An ultrasonic probe looks up through a hole in a robot's cover, one near each front corner. It needs a stand on the deck below.

Origin on the deck's top, under the probe's axis; x points to the robot's outside.
- Probe: a 24 × 44 mm flange, long side along y, with its underside at 39 mm. Two M3 screws from above at y ±17. A body 12 mm across reaches 8 mm below the flange, and its lead leaves inward.
- Deck: M4 threads at x 35, y ±14. Its corner has a radius of 102 mm, centred at (−28, 37) on one side of the robot and (−28, −37) on the other.
- A snagged lead may pull down with 20 N.
- One part number for both corners; 600 a year, indoors.

The probe sits 39 mm up and 35 mm inward of its screws, so the bracket is a step: shelf, upright and foot. It is laser-cut from 2 mm DC01 steel, bent twice and zinc-plated. The inner side stays open for the lead.

The shelf runs from x −15 to the upright at x 20 to 22. A 14 mm hole passes the probe's 12 mm body, and two 4.2 mm holes take M3 clinch nuts, since 2 mm gives an M3 thread only four turns.

The pattern is symmetrical about x, so the same piece, turned half round, serves the other corner. It is 48 mm wide and its foot ends at x 44. The foot's outer corner is then √(72² + 61²) = 94 mm from the centre of the deck's 102 mm radius, so it stays on the deck.

A 20 N tug bends the upright by 20 × 21 = 420 N mm; over 32 mm³ that is 13 MPa.

The model, in FreeCAD:

```python
"""Probe bracket."""

import math

import FreeCAD as App
import Part
from FreeCAD import Vector

wall = 3
cover_z0 = 268
lip_h = 7
deck_t = 5
bracket_t = 2
upper_z = cover_z0 - lip_h + wall + deck_t
lead_hole = 14
foot_margin = 9
clearance = {3: 3.4, 4: 4.5, 5: 5.5, 6: 6.6, 8: 9}


def grid(dx, dy, x=0, y=0):
    """The corners of a rectangle, or a pair of points if one side is 0."""
    return sorted({(x + i * dx / 2, y + j * dy / 2) for i in (-1, 1) for j in (-1, 1)})


probe_seat_z, probe_holes, probe_foot_screws = 308, grid(0, 34), grid(0, 28, x=35)
probe_bracket_w, probe_shelf, probe_step_x = 48, 15, 21
clinch = {3: (4.2, 6.3, 1.5), 4: (5.4, 7.9, 2), 5: (6.4, 8.7, 2)}  # self-clinching nuts: shank, body, height


def holes(*patterns, depth):
    """Cylinders for round holes, up from z = 0; each pattern is a diameter and its points."""
    return [Part.makeCylinder(d / 2, depth, Vector(x, y, 0)) for d, points in patterns for x, y in points]


def bent(x0, step_x, x1, top, low, t, y):
    """The section of a sheet bent down and out again, from its middle line; inner radii are one thickness."""
    inner, outer = t, 2 * t
    mid = inner + t / 2
    upper = Vector(step_x - mid, y, top - mid)  # bend centres
    lower = Vector(step_x + mid, y, low + mid)

    def at(centre, r, angle):
        a = math.radians(angle)
        return centre + Vector(r * math.cos(a), 0, r * math.sin(a))

    def arc(centre, r, start, end):
        return Part.Arc(at(centre, r, start), at(centre, r, (start + end) / 2), at(centre, r, end)).toShape()

    def line(a, b):
        return Part.LineSegment(a, b).toShape()

    start_top, start_low = Vector(x0, y, top + t / 2), Vector(x0, y, top - t / 2)
    end_top, end_low = Vector(x1, y, low + t / 2), Vector(x1, y, low - t / 2)
    return Part.Face(Part.Wire([
        line(start_top, at(upper, outer, 90)),
        arc(upper, outer, 90, 0),
        line(at(upper, outer, 0), at(lower, inner, 180)),
        arc(lower, inner, 180, 270),
        line(at(lower, inner, 270), end_top),
        line(end_top, end_low),
        line(end_low, at(lower, outer, 270)),
        arc(lower, outer, 270, 180),
        line(at(lower, outer, 180), at(upper, inner, 0)),
        arc(upper, inner, 0, 90),
        line(at(upper, inner, 90), start_low),
        line(start_low, start_top),
    ]))


top, low = probe_seat_z - upper_z - bracket_t / 2, bracket_t / 2
section = bent(-probe_shelf, probe_step_x, probe_foot_screws[0][0] + foot_margin, top, low, bracket_t, -probe_bracket_w / 2)
part = section.extrude(Vector(0, probe_bracket_w, 0))
part = part.cut(holes((lead_hole, [(0, 0)]), (clinch[3][0], probe_holes), (clearance[4], probe_foot_screws), depth=probe_seat_z))

result = part
Part.show(result)
```
